This part holds one hip drive of an outdoor exoskeleton: the drive's 110 mm body passes through on eight M4 screws (119 mm circle, 22.5° off plumb), and a line rises forward from the drive's axis at 45°, along which a cross wall meets the part at 112 mm, 44 to 68 mm below the line, and a front bow at 174 mm, 44 to 96 mm below it. Around the axis at 72 mm radius, in degrees forward of straight down, sit stop screws M5 at -52.9, -64.0, 87.9 and 99.0 and cover screws M3 at 140, 190, 240 and 283; cables of 5, 2 and 1.2 mm cross at 120°, 71 mm out, an M4 post sits 33 mm behind and 65 mm above, and the cover's inner radius is 85 mm. Each stride pulls fore and aft with 86 N, and a peak with 205 N, 123 mm inboard of the outer face; 100 a year.

The pull acts far inboard, so it bends the plate sideways, its weak way. From the plate's middle the moment is 205 N × 118 mm = 24 N·m. On the 45° slope it splits into two parts at right angles: 17 N·m bends the neck and another 17 N·m twists it.

Behind the cross wall the neck stands free, 52 mm deep. In 9.53 mm plate the sideways bending alone gives 17,100 / 788 mm³ = 22 MPa; half the thickness would see 87 MPa. The plate is 5052-H32, laser-cut flat, drilled, and welded to bow and box.

The eye is 160 mm across with a 110.6 mm bore, which leaves a ring nearly 25 mm wide for all the screws. A 25 × 9 mm slot passes the cables. There the outline swells to keep 8 mm of metal outside the slot, still within the cover.

CAD program (CadQuery, mm):

```python
"""Yoke arm. Butt-welded to the bow and dressed flush. The cuff lies inboard of it, so every stride bends it sideways.

Drawn flat, with the origin on the drive's axis: x runs rearward down the 45° slope, y (the yoke's z) square to it, rearward and up.
"""

import cadquery as cq
from math import asin, cos, degrees, radians, sin, sqrt

HIP_Z = 895
FLEXION = (-25, 60)
YOKE_TILT = 45
YOKE_FRONT = -224
YOKE_UNDER = -96
YOKE_R = 45
EYE_T, BOW_LEG = 9.53, 5  # the arms are thicker than the bow, and flush with it outside; the bow's straight ends
ARM_START = YOKE_FRONT + YOKE_R + BOW_LEG
FLOOR_T = 3.04
BOX_DEPTH = 50
GASKET = (3, 1.5, 1)
FLOOR_TOP = YOKE_UNDER + FLOOR_T
LID_Z = FLOOR_TOP + BOX_DEPTH
YOKE_TOP = LID_Z - GASKET[2]
EYE_R, EYE_BORE, ARM_HEEL, ARM_TOE = 80, 110.6, -42, -10
BAND_Z = (880, 1040)
BAND_POST_X = 33
HIP_MOUNT = 119
LEVER_W = 40
BUFFER_R = 72
BUFFER_D = 16
OVERTRAVEL = 5
STOP_SCREWS = 14
COVER_SCREW_R, COVER_SCREWS, HIP_CABLE = 72, (140, 190, 240, 283), (71, 120)  # degrees forward of straight down
EYE_SLOT = (25, 9)
SLOT_WEB = 8  # the eye swells round its cable slot, inside the cover
CLEAR = {3: 3.4, 4: 4.5, 5: 5.5, 6: 6.6}


def polar(r, angle):
    return r * cos(radians(angle)), r * sin(radians(angle))


def circle_of(d, count, first=0):
    return [polar(d / 2, first + 360 * k / count) for k in range(count)]


def round_hip(r, angle, side=-1):
    """A point in a hip's own axes, so many degrees forward of straight down."""
    return side * r * sin(radians(angle)), -r * cos(radians(angle))


def on_yoke(r, angle):
    """The same point as (x, z) of the yoke."""
    return round_hip(r, angle - YOKE_TILT)


BUFFER_ANGLES = [a + k * (OVERTRAVEL + degrees(asin((LEVER_W + BUFFER_D) / 2 / BUFFER_R))) for a, k in zip(FLEXION, (-1, 1))]
STOP_ANGLES = [(a, a + k * 2 * degrees(asin(STOP_SCREWS / 2 / BUFFER_R))) for a, k in zip(BUFFER_ANGLES, (-1, 1))]
BAND_POST_Y = sum(BAND_Z) / 2 - HIP_Z
BAND_POST_AT = (
    BAND_POST_X * cos(radians(YOKE_TILT)) - BAND_POST_Y * sin(radians(YOKE_TILT)),
    BAND_POST_X * sin(radians(YOKE_TILT)) + BAND_POST_Y * cos(radians(YOKE_TILT)),
)
EYE_HOLES = [
    (5, [on_yoke(BUFFER_R, a) for pair in STOP_ANGLES for a in pair]),
    (3, [on_yoke(COVER_SCREW_R, a) for a in COVER_SCREWS]),
    (4, circle_of(HIP_MOUNT, 8, 22.5) + [BAND_POST_AT]),
]


def arm_blank():
    """One arm of the yoke, from the bow's end to the eye that takes the hip drive."""
    toe = (ARM_TOE, -sqrt(EYE_R ** 2 - ARM_TOE ** 2))
    slot_at, slot_angle = on_yoke(*HIP_CABLE), YOKE_TILT - HIP_CABLE[1]
    length, width = EYE_SLOT
    eye = cq.Workplane("XY").circle(EYE_R).extrude(EYE_T)
    swell = (
        cq.Workplane("XY")
        .pushPoints([slot_at])
        .slot2D(length + 2 * SLOT_WEB, width + 2 * SLOT_WEB, slot_angle)
        .extrude(EYE_T)
    )
    bore = cq.Workplane("XY").circle(EYE_BORE / 2).extrude(EYE_T)
    slot = cq.Workplane("XY").pushPoints([slot_at]).slot2D(length, width, slot_angle).extrude(EYE_T)
    return (
        cq.Workplane("XY")
        .polyline([(ARM_START, YOKE_UNDER), (ARM_HEEL, YOKE_UNDER), toe, (0, YOKE_TOP), (ARM_START, YOKE_TOP)])
        .close()
        .extrude(EYE_T)
        .edges("|Z")
        .edges(cq.selectors.NearestToPointSelector((ARM_HEEL, YOKE_UNDER, EYE_T / 2)))
        .fillet(15)
        .union(eye)
        .union(swell)
        .cut(bore)
        .cut(slot)
    )


arm = arm_blank()
for m, spots in EYE_HOLES:
    arm = arm.cut(cq.Workplane("XY").pushPoints(spots).circle(CLEAR[m] / 2).extrude(EYE_T))

result = arm
```
